The folding backrest of a wheelchair hangs on two posts, which swing on pins in the seat's sides. A bar between their lower ends joins them and stops them upright against the seat pan. Heights are from the floor, in millimetres.

- Posts: 12 wide, centred 193 to each side of the middle, lower ends at 546. Their front faces lie 8 behind the pan's rear edge when upright. An M5 x 30 screw passes through each from behind, 25 deep, at height 555.
- Pan: its edge is 5 thick, from 548 to 553. Its side walls stand 400 apart, inside to inside.
- Load: a 120 kg rider leaning back pushes 590 N at height 796; the pins are at 633.
- Visible from behind, outdoors. 100 a year.

The lean puts 590 × 163/82.5 = 1,170 N on the pan's edge. It enters at the posts, and the edge bears right out to them, so the bar is pressed rather than bent. A plain length of aluminium flat bar does the job.

Its thickness of 8 mm exactly fills the space between posts and pan, so the posts stand upright when it touches. That also gives the M5 screws a full 5 mm of thread, tapped right through.

At 18 mm high, centred on the screws, the bar spans 546 to 564. It covers the whole edge of the pan, with 2 mm to spare below, and ends level with the posts.

A length of 398 mm makes it flush with the posts' outer faces and leaves 1 mm to each side wall.

Sawing, two tapped holes and black powder coat are all it needs.

The part in FreeCAD (millimetres):

```python
"""Crossbar. x points forward, y left, z up; the origin is the bar's centre, 555 above the floor."""

import FreeCAD as App
import Part
from FreeCAD import Vector

POST_T = 12
POST_Y = 199
CROSSBAR_T = 8
CROSSBAR_H = 18
SIDES = (-1, 1)  # right, left
ASTERN = Vector(-1, 0, 0)


def pierced(holes, depth=4):
    """Holes (mouth, way out of the face, diameter) of that depth."""
    return [Part.makeCylinder(d / 2, depth, mouth, way * -1) for mouth, way, d in holes]


CROSSBAR_TAPS = [(Vector(-CROSSBAR_T / 2, s * (POST_Y - POST_T / 2), 0), ASTERN, 5) for s in SIDES]

bar = Part.makeBox(CROSSBAR_T, 2 * POST_Y, CROSSBAR_H, Vector(-CROSSBAR_T / 2, -POST_Y, -CROSSBAR_H / 2))

result = bar.cut(pierced(CROSSBAR_TAPS, CROSSBAR_T))
Part.show(result)
```
